Two of these hold the foot of an inclined conveyor tube to its base, one each side of a drain fitting.

Positions are given from the tube's axis and from the outer face of its foot flange.
- Tube: 114.3 mm outside diameter. Flange: 200 mm across, 6 mm thick. Both are stainless, and both may be welded to.
- An M10 bolt passes through, parallel to the flange and square to the tube's axis, 117.8 mm below the axis and 40.1 mm up from the flange's face.
- The inner faces of the pair are 60 mm apart, to clear the 45 mm drain fitting.
- Load: one ear may have to carry the whole 1.3 kN, in any direction square to the bolt.
- Washed down daily.
- Needed: 240 a year.

The bolt sits 69 mm outside the line where the ear meets the tube, so the ear is a short cantilever that wants a long root. I cut it from 6 mm 304 plate as a tapering profile: 69 mm long on the tube, and also standing on the flange for 45 mm. At 1.3 kN the root sees 90 N·m on a 69 x 6 section, or 19 MPa.

The root edge is straight, 48.6 mm from the axis, so the ear's inner edge touches the round tube. The outer edge stands about 4 mm off, and that vee takes the weld.

The hole is 11 mm, which leaves play for weld distortion. The outline round it has 15 mm corners, leaving 9.5 mm of plate at the outer edge. One flat profile serves both sides. Laser cutting, tumbling and polishing are all it needs.

The part in FreeCAD (millimetres):

```python
"""Tube ear. Welded to the tube's underside and to the foot flange; x is the distance below the tube's axis, y the distance up from the flange's outer face."""

from math import sqrt
import FreeCAD as App
import Part
from FreeCAD import Vector

PLATE_T = 6
M10_HOLE = 11
CASTOR_H = 100
PAD_T = 10
RAIL = 40
CROSS_X = 458
RAIL_Z = CASTOR_H + PAD_T + RAIL / 2
LUG_W, LUG_H = 30, 22
PIVOT_Z = RAIL_Z + RAIL / 2 + LUG_H
SLOPE, FOOT_X, FOOT_Z = 50, 342, 217
CASING = App.Placement(Vector(FOOT_X, 0, FOOT_Z), App.Rotation(Vector(0, 1, 0), 90 - SLOPE))
TUBE_D = 114.3
TUBE_R = TUBE_D / 2
FOOT_D = 200
EAR_Y, EAR_L = 30, 75  # the inner edge of an ear's root lies on the tube, and the weld fills the vee outside it
EAR_PIVOT = CASING.inverse().multVec(Vector(CROSS_X, 0, PIVOT_Z))

root = sqrt(TUBE_R ** 2 - EAR_Y ** 2)
outline = Part.makePolygon([
    Vector(root, PLATE_T),
    Vector(FOOT_D / 2 - PLATE_T, PLATE_T),
    Vector(EAR_PIVOT.x + LUG_W / 2, EAR_PIVOT.z - LUG_W / 3),
    Vector(EAR_PIVOT.x + LUG_W / 2, EAR_PIVOT.z + LUG_W / 2),
    Vector(root, EAR_L),
    Vector(root, PLATE_T),
])
ear = Part.Face(outline).extrude(Vector(0, 0, PLATE_T))
corners = [
    e for e in ear.Edges
    if e.BoundBox.XMin > EAR_PIVOT.x and e.BoundBox.ZLength > PLATE_T / 2
]
ear = ear.makeFillet(LUG_W / 2, corners)
ear = ear.cut(Part.makeCylinder(M10_HOLE / 2, PLATE_T + 2, Vector(EAR_PIVOT.x, EAR_PIVOT.z, -1)))

result = ear
Part.show(result)
```
